Twenty times a year a robot carriage needs an arm at one corner of its deck to carry the moving end of an energy chain, whose bracket is 90 mm long and 270 mm wide and stands level with the deck's underside. Measured outward from the deck's corner, the bracket begins 190 mm beyond the end edge and 120 mm beyond the side edge, and its two M12 threads lie 235 mm beyond the end edge, at 155 and 355 mm beyond the side edge; the deck offers M12 threads in its underside at 35 and 120 mm in from the end edge and 40 and 115 mm in from the side edge. Chain and cables weigh about 50 kg, all of which may hang on the part, and a cable bridge 40 × 132 mm sits beneath it, midway between the deck threads. From its bracket the chain runs along the deck's side toward the carriage's middle, 1 mm above the plane of the deck's underside; at the far end of the travel it turns down after only 90 mm, at a radius of 250 mm.

Bracket and deck meet the part in one plane, so a flat plate does the job without a bend: S235, 15 mm thick, laser-cut with its six 13.5 mm holes. It lies under the deck, and the chain's bracket stands on its top face.

The outline is a pad under the deck, a diagonal neck past the corner, and a foot as wide as the bracket and 10 mm longer. The neck is narrowest where it leaves the foot, at about 92 mm. At the deck's corner 500 N on a 350 mm lever makes 175 N m; even on the narrowest width, 92 × 15² / 6 = 3,450 mm³, that gives only 51 MPa, well below yield. Inner corners have a 20 mm radius because the chain's pull reverses with every trip. The edges are broken for hands.

The neck leaves the foot at its inner end and passes 10 mm beside the chain. If it left the foot 95 mm nearer the chain's middle, its edge would run under the chain's inner side as far as 156 mm from the bracket; at the far end of the travel the chain sinks by about 10 mm there, and would have 1 mm of room.

The part in build123d (millimetres):

```python
"""Chain outrigger. X and Y are counted from the deck's middle, so the deck's corner lies at (-820, -730); the top face, at z = 15, meets deck and bracket."""

from math import pi
from build123d import *

CHAIN_Y = -985
CHAIN_W = 270
CHAIN_MOVING_X = -1010
EDGE_BREAK, HAND_HOLE = 0.4, 60  # cut edges that a hand meets are broken, and so are holes wide enough to reach into
CUT = Mode.SUBTRACT
COARSE = {3: 0.5, 5: 0.8, 6: 1, 8: 1.25, 10: 1.5, 12: 1.75, 16: 2, 20: 2.5, 24: 3}
FINE = 1.5


def grid(xs, ys):
    return [(x, y) for x in xs for y in ys]


def outline(corners, broken=0):
    """A sketch through corners (x, y) or (x, y, radius); radii up to broken become chamfers."""
    points = [c[:2] for c in corners]
    clockwise = sum(p[0] * q[1] - q[0] * p[1] for p, q in zip(points, points[1:] + points[:1])) < 0
    with BuildSketch() as sketch:
        Polygon(*(points[::-1] if clockwise else points), align=None)
        for x, y, *r in corners:
            if any(r):
                corner = sketch.vertices().sort_by_distance((x, y, 0))[0]
                if r[0] > broken:
                    fillet(corner, r[0])
                else:
                    chamfer(corner, r[0] / 2)
    return sketch.sketch


def turned(profile, mode=Mode.ADD, plane=Plane.XY):
    """Revolves corners (radius, height) about a plane's normal."""
    revolve(plane * (Plane.XZ * outline(profile, broken=12)), Axis(plane.origin, plane.z_dir), mode=mode)


def hole_profile(d, depth, kind):
    r = d / 2
    if kind in ("tap", "fine"):
        pitch = FINE if kind == "fine" else COARSE[d]
        wall = [(r, 0), (r, -depth), (r - pitch / 2, -depth), (r - pitch / 2, -depth - 3 * pitch)]
    elif kind == "sunk":
        wall = [(1.15 * d, 0), (r + 0.75, r + 0.75 - 1.15 * d), (r + 0.75, -depth)]
    else:
        wall = [(r, 0), (r, -depth)]
    return [(0, 0), *wall, (0, wall[-1][1] - 0.6 * wall[-1][0])]


def drill(*patterns):
    holes = []
    for plane, spots, d, depth, kind in patterns:
        with BuildPart() as hole:
            turned(hole_profile(d, depth, kind))
        holes += [plane.location * Pos(*spot) * hole.solid() for spot in spots]
    if holes:
        add(holes, mode=CUT)


def blank(corners, *holes):
    """A flat with round holes, each (d, spots)."""
    with BuildSketch() as sketch:
        add(outline(corners))
        for d, spots in holes:
            with Locations(*spots):
                Circle(d / 2, mode=CUT)
    return sketch.sketch


def rims(face):
    return [wire for wire in face.wires() if wire.length > pi * HAND_HOLE]


def plate(flat, t, *holes, dressed=False):
    """A dressed plate has both rims of its outline and its windows broken."""
    with BuildPart() as part:
        extrude(flat, t, dir=(0, 0, 1))
        if dressed:
            chamfer([edge for face in part.faces().filter_by(Plane.XY) for wire in rims(face) for edge in wire.edges()], EDGE_BREAK)
        drill(*holes)
    return part.part


CHAIN_END_L = 90
CHAIN_END_SPOTS = grid([-45], (-100, 100))
BRACKET_T = 15
OUTRIGGER_SPOTS = grid((-785, -700), (-690, -615))


def chain_outrigger_flat():  # the neck passes 10 mm beside the chain, which turns down there at the far end of the travel
    near, far, tip = CHAIN_Y - CHAIN_W / 2, CHAIN_Y + CHAIN_W / 2, CHAIN_MOVING_X - CHAIN_END_L
    return blank([(tip, near, 10), (tip + 100, near, 10), (tip + 100, far + 10, 20), (-665, -740, 20), (-665, -580, 10), (-820, -580, 10), (-820, -670, 20), (tip, far + 70, 20)],
                 (13.5, OUTRIGGER_SPOTS + [(CHAIN_MOVING_X + x, CHAIN_Y + y) for x, y in CHAIN_END_SPOTS]))


result = plate(chain_outrigger_flat(), BRACKET_T, dressed=True)
```
